A 600 kg machine stands on four screw feet. This part joins a rear foot to the hollow leg above it.

- The datum is the leg's centre line at its lower end. The leg is an 80 x 80 mm steel tube with a 4 mm wall, to be welded on.
- The foot has an M16 stud, 13.5 mm inboard and 20.5 mm forward of the datum. It rises up to 43 mm into the leg, and a nut locks it from below.
- The cabinet's outer faces lie 41.5 mm outboard and 41.5 mm rearward of the datum; nothing may pass them.
- On an uneven floor two feet may carry everything, with 400 N of work on top: allow 3.2 kN on each.
- The same part must serve the left and right corners.
- 400 a year, for indoor use.

The leg is hollow where the stud enters, so the part has to carry 3.2 kN across a 72 mm opening and hold a thread as well. I use 12 mm S235 plate, which welds to the leg without trouble. Taken as a beam across the opening, with the stud 22.5 mm from one wall, it sees 3200 x 22.5 x 49.5 / 72 = 49,500 N mm. Counting only the 72 mm of width inside the leg, less the hole, that is about 37 MPa.

The outline is a plain laser-cut rectangle, 83 x 114 mm. It ends at the cabinet's outer faces, stands 1.5 mm proud of the leg on three sides, and runs 32.5 mm ahead of it at the front. The M16 thread is drilled and tapped in a jig. It goes right through, and both faces are alike, so the plate is simply turned over for the other corner.

The model, in FreeCAD:

```python
"""Rear foot plate, as it lies in the right corner: x runs outboard, y rearward, z up.

The origin is on the stud's axis, halfway through the plate; the brief's datum lies at (13.5, 20.5, 6).
"""

import FreeCAD as App
import Part
from FreeCAD import Vector

HALF = 690
DEPTH = 920
FOOT = dict(x=635, ys=(62, 858))
FOOT_PLATE = dict(thick=12, inner=607, rear=114)

x, y = FOOT["x"], FOOT["ys"][1]
thick = FOOT_PLATE["thick"]

plate = Part.makeBox(
    HALF - FOOT_PLATE["inner"],
    FOOT_PLATE["rear"],
    thick,
    Vector(FOOT_PLATE["inner"] - x, DEPTH - FOOT_PLATE["rear"] - y, -thick / 2),
)
corners = [e for e in plate.Edges if e.BoundBox.ZLength > thick / 2]
plate = plate.makeFillet(2, corners)
plate = plate.cut(Part.makeCylinder(16 / 2, thick, Vector(0, 0, -thick / 2)))

result = plate
Part.show(result)
```
